We need 200,000 pivots a year for the snap-action rocker of an overload relay. The rocker swings 30° at each trip and reset, and must neither bind nor come off.

Datum: the front face of the plastic boss that carries the pivot.
- The boss has a hole 1.19 mm in diameter and 5.6 mm deep. The pivot must stay in it without other help.
- The rocker's hub starts 0.1 mm in front of the boss. Its bore is 1.3 mm and ends 7.3 mm in front, at the floor of a recess.
- The recess is 2.5 mm in diameter and opens at the rocker's front face, 8.1 mm in front of the boss. A spring sweeps across that face, so nothing may stand out of it.
- The spring pulls the rocker sideways with 2.5 N, in a plane 10.2 mm in front of the boss.

The pivot is greased and works in closed cabinets at -20 to 55 °C.

The spring pulls beyond the end of the hub, so the pin is a cantilever. At the boss it carries 2.5 x 10.2 = 25.5 N mm. With a 1.2 mm shank that is 25.5 / 0.17 = 150 MPa; a 1.0 mm shank would see 1.7 times as much.

- **Length:** the shank is 12 mm long. With 4.6 mm in the boss, 1 mm of the hole stays free below the tip. The other 7.4 mm carries the 7.2 mm bore, which leaves 0.2 mm of end play.
- **Head:** 2.1 mm in diameter and 0.5 mm thick. It keeps the rocker on and lies 0.2 mm below its front face, clear of the spring.
- **Tip:** tapers to 0.9 mm over the last 0.3 mm, to find the hole.
- **Knurl:** 18 straight ridges, 1.26 mm in diameter over their tops, from 8 to 11 mm below the head. They lie wholly in the boss, so the shank stays smooth in the rocker's bore and at the mouth of the hole.

Cold heading forms the head from 304 wire in one blow, without chips. The knurl is then rolled. A smooth pin would not surely stay in the boss: the hole is only 0.01 mm smaller than the shank, but a moulded hole of this size varies by about 0.02 mm either way, and in a 1.21 mm hole a smooth pin is loose and can let the rocker come off. The knurl is 0.05 mm larger than that hole and 0.09 mm larger than the smallest, of 1.17 mm, so it bites in both. It still passes through the 1.3 mm bore, with 0.04 mm to spare. How firmly it grips is to be tested in the smallest and largest holes. Stainless steel needs no plating that could wear off in the bore.

The model, in build123d:

```python
"""Rocker pin. z = 0 is the underside of the head, 7.4 mm in front of the boss; the shank runs along -Z into the boss."""

from build123d import *

PIVOT_D = 1.2
ROCKER_PIN_L = 12
KNURL_D, KNURL_Z = 1.26, (-8, -11)  # over the ridges; wholly in the boss


def poly(*corners):
    """A closed outline; a third number is that corner's radius."""
    with BuildSketch() as sketch:
        with BuildLine():
            Polyline([c[:2] for c in corners], close=True)
        make_face()
        for u, v, radius in (c for c in corners if len(c) == 3 and c[2]):
            fillet(sketch.vertices().sort_by_distance((u, v))[0], radius)
    return sketch.face()


def turned(*corners, at=(0, 0), within=None, mode=Mode.ADD):
    """Revolves an (r, z) profile about an upright axis."""
    with BuildPart(mode=Mode.PRIVATE) as feature:
        with BuildSketch(Plane.XZ):
            add(poly(*corners))
        revolve(axis=Axis.Z)
        if within:
            add(within, mode=Mode.INTERSECT)
    add(Pos(*at) * feature.part, mode=mode)


def pin_profile(length):
    return [(0, 0.5), (1.05, 0.5), (1.05, 0), (PIVOT_D / 2, 0), (PIVOT_D / 2, 0.3 - length), (0.45, -length), (0, -length)]


length = ROCKER_PIN_L

with BuildPart() as pin:
    turned(*pin_profile(length))
    # straight knurl: a band as high as the ridges, then the grooves between them
    r, (top, end) = KNURL_D / 2, KNURL_Z
    turned((0, top), (r, top), (r, end), (0, end))
    groove = poly((r - 0.08, 0), (r + 0.02, -0.1), (r + 0.02, 0.1))
    with BuildSketch(Plane.XY.offset(end)):
        for angle in range(10, 360, 20):
            add(Rot(0, 0, angle) * groove)
    extrude(amount=top - end, mode=Mode.SUBTRACT)

result = pin.part
```
